Two thin metal rails form the lower leg of a walking robot, and they need a cross tie halfway down. Take x along the leg from its elbow, y across from the middle, z toward the outside of the leg. The rails' inner faces stand at y = ±25 at the elbow and lean in 8° each toward the foot. From x = 19 on, their outer edge lies at z = 15, and the tie should finish flush with it.

M2 × 4 screws come through the 2 mm rails at x = 24.5 and 46.5, z = 9, square to the rail faces. The foot bracket begins at x = 58. A dragging foot pushes sideways with 11 N at x = 90. Screws are driven from outside only, as no hand fits between the rails. Make 3,000 a year, for indoor use.

With no access for nuts, the tie must carry its own threads. A M2 × 4 screw leaves 2 mm beyond the rail, so I use 2 mm sheet: one diameter of thread, fully used. The material is 5052 aluminium, cut flat and folded.

The piece is a shallow channel, with its face from x = 19 to 53. The flanges are folded square to the slanted edges and so end at x = 53.6, which leaves 4.4 mm to the foot bracket. Its face is a trapezium, because the flanges must lie flat on rails that lean in 8°. The flanges are 10 mm deep overall, and the face is flush with the rails' edge. The threads are drilled and tapped after folding, in a jig, so that bend error doesn't move them.

Two screws a side, 22 mm apart, stop the panel from turning on the rail when the foot is pushed sideways. The face has a chevron window, 20 × 15.5 mm, with about 7 mm of flat metal left on each side.

The part in FreeCAD (millimetres):

```python
"""Shin panel. The cross panel with the chevron; its flanges are tapped and lie inside the rails."""

import FreeCAD as App
import Part
from FreeCAD import Vector
from math import cos, radians, sin, tan

THICK = 2
HORN_FACE = 25
LEAN = 8
SHIN_OUT = 15
PANEL, PANEL_DEEP = (19, 53), 10
PANEL_SCREWS = [(24.5, 9), (46.5, 9)]
CHEVRON_W, CHEVRON_L, CHEVRON_X = 20, 15.5, 43


def both_sides(half):
    """An outline from its half on the side of +x."""
    return [*half, *[(-x, y) for x, y in reversed(half) if x]]


def chevron(width, length):
    """A window that points along +y from its tip at the origin."""
    points = [Vector(x, y, 0) for x, y in both_sides(
        [(0, -0.58 * length), (width / 2, -length), (0.44 * width, -0.4 * length), (0, 0)])]
    return Part.Face(Part.makePolygon(points + points[:1]))


CREASE = THICK * tan(radians(LEAN / 2))


def rail(x):
    """Half the room between the shin's rails, x below the elbow."""
    return HORN_FACE - (x - CREASE) * tan(radians(LEAN))


def rail_face(x, z, side):
    """A place on the inner face of a rail, below the elbow, with z pointing out through the rail."""
    out = Vector(sin(radians(LEAN)), side * cos(radians(LEAN)), 0)
    return App.Placement(Vector(x, side * rail(x), z), App.Rotation(Vector(0, 0, 1), out))


mid, slant = sum(PANEL) / 2, radians(LEAN)
width, length = rail(mid) - 2 * THICK / cos(slant), PANEL[1] - PANEL[0]
a, b = [(mid + k * length / 2, -width + k * length / 2 * tan(slant)) for k in (-1, 1)]

# The flat sheet between the two bends
bottom = SHIN_OUT - THICK
outline = [Vector(x, y, bottom) for x, y in (a, b, (b[0], -b[1]), (a[0], -a[1]))]
sheet = Part.Face(Part.makePolygon(outline + outline[:1])).extrude(Vector(0, 0, THICK))

# Bend and flange in one section, with x along the edge from a to b and the bend's axis at y = 0
axis_z = bottom - THICK
low = SHIN_OUT - PANEL_DEEP
inner, outer = THICK, 2 * THICK
c = cos(radians(45))
section = Part.Wire([
    Part.LineSegment(Vector(0, 0, bottom), Vector(0, 0, SHIN_OUT)).toShape(),
    Part.Arc(Vector(0, 0, SHIN_OUT), Vector(0, -outer * c, axis_z + outer * c), Vector(0, -outer, axis_z)).toShape(),
    Part.LineSegment(Vector(0, -outer, axis_z), Vector(0, -outer, low)).toShape(),
    Part.LineSegment(Vector(0, -outer, low), Vector(0, -inner, low)).toShape(),
    Part.LineSegment(Vector(0, -inner, low), Vector(0, -inner, axis_z)).toShape(),
    Part.Arc(Vector(0, -inner, axis_z), Vector(0, -inner * c, axis_z + inner * c), Vector(0, 0, bottom)).toShape(),
])
flange = Part.Face(section).extrude(Vector(length / cos(slant), 0, 0))
corners = [e for e in flange.Edges if abs(e.CenterOfMass.z - low) < 1e-4 and abs(e.Length - THICK) < 1e-4]
flange = flange.makeFillet(2, corners)
edge = App.Placement(Vector(a[0], a[1], 0), App.Rotation(Vector(0, 0, 1), LEAN))
flange = flange.transformed(edge.toMatrix())

for x, z in PANEL_SCREWS:
    hole = Part.makeCylinder(1, 3 * THICK, Vector(0, 0, -1.5 * THICK))  # M2
    flange = flange.cut(hole.transformed(rail_face(x, z, -1).toMatrix()))

panel = sheet.multiFuse([flange, flange.mirror(Vector(0, 0, 0), Vector(0, 1, 0))]).removeSplitter()

window = chevron(CHEVRON_W, CHEVRON_L).extrude(Vector(0, 0, -THICK))
place = App.Placement(Vector(CHEVRON_X, 0, SHIN_OUT), App.Rotation(Vector(0, 0, 1), -90))
panel = panel.cut(window.transformed(place.toMatrix()))

result = panel
Part.show(result)
```
